- Holds a 2.9 kg battery down on the chassis plate of a mobile robot, also when the robot is laid on its side or turned over for service (28 N).
- Datum: the plate's top face, under the battery's middle.
- Battery: 134 mm wide, 102 mm long, standing from 2 to 96 mm above the plate. A foam pad, 110 x 18 x 3 mm, lies across the middle of its top.
- Its plugs rise 8 mm from the top, starting 24 mm behind the middle.
- The plate has an M4 thread at 87 mm on each side, on the battery's cross centreline.
- A tray under the battery holds it fore and aft. Its fixing ears start 24 mm ahead of the middle.
- Staff remove this part to change the battery.
- Indoor, dry; 50 a year.

A hat-shaped strap over the battery needs only two screws, both reached from above. It is 2 mm S235, laser cut, bent four times and powder coated.

The top's underside stands 98 mm above the plate. The free pad would reach 99 mm, so the strap squeezes it from 3 to 2 mm. That holds the battery without rattle and takes up its height tolerance.

The legs leave 0.3 mm at each side of the case, so they also locate it sideways. The strap is 20 mm wide. It covers the pad and stays 14 mm clear of both the plugs and the tray's ears.

With the robot upside down, 28 N spread over a span of about 136 mm gives 28 x 136 / 8 = 476 N mm. On a section modulus of 13.3 mm³ that is 36 MPa, far below yield. The feet run 9 mm past the middles of the 4.5 mm screw holes.

CAD program (build123d, mm):

```python
"""Battery strap."""

import math
from functools import cache
from build123d import *

CLEAR = {2: 2.4, 2.5: 2.9, 3: 3.4, 4: 4.5, 5: 5.5, 6: 6.6, 8: 9}
BATTERY = (134, 102, 94)
BATTERY_Y = 140
SHEET = 2
STRAP_H = BATTERY[2] + SHEET + 2  # squeezes the foam pad by a third
STRAP_BOLTS = [(s * 87, BATTERY_Y) for s in (1, -1)]
Z = Vector(0, 0, 1)
CUT = Mode.SUBTRACT


def rod(d, z0, z1, mode=Mode.ADD):
    with Locations((0, 0, (z0 + z1) / 2)):
        Cylinder(d / 2, abs(z1 - z0), mode=mode)


def bore(d, depth):
    rod(d, 0, -depth, CUT)


def bent(line, t, plane):
    """The section of a bent sheet, from the corners of its middle line. The inside radius is the thickness."""
    corners = [Vector(p) for p in line]
    lefts = [Z.cross(b - a).normalized() for a, b in zip(corners, corners[1:])]
    mitres = [(a + b) / (1 + a.dot(b)) * t / 2 for a, b in zip(lefts[:1] + lefts, lefts + lefts[-1:])]
    with BuildSketch(plane) as section:
        Polygon(*[p - m for p, m in zip(corners, mitres)], *[p + m for p, m in zip(corners, mitres)][::-1], align=None)
        for corner, mitre, before, after in zip(corners[1:], mitres[1:], lefts, lefts[1:]):
            inward = mitre * math.copysign(1, before.cross(after).Z)
            for at, radius in ((corner + inward, t), (corner - inward, 2 * t)):
                fillet(section.vertices().sort_by_distance(at)[0], radius)
    return section.sketch


@cache
def make_battery_strap():
    half, top, toe = BATTERY[0] / 2 + 0.3 + SHEET / 2, STRAP_H + SHEET / 2, STRAP_BOLTS[0][0] + 9
    with BuildPart() as strap:
        extrude(bent([(-toe, SHEET / 2), (-half, SHEET / 2), (-half, top), (half, top), (half, SHEET / 2), (toe, SHEET / 2)], SHEET, Plane.XZ), amount=10, both=True)
        with Locations(*[(x, 0, SHEET) for x, _ in STRAP_BOLTS]):
            bore(CLEAR[4], SHEET)
    return strap.part


result = make_battery_strap()
```
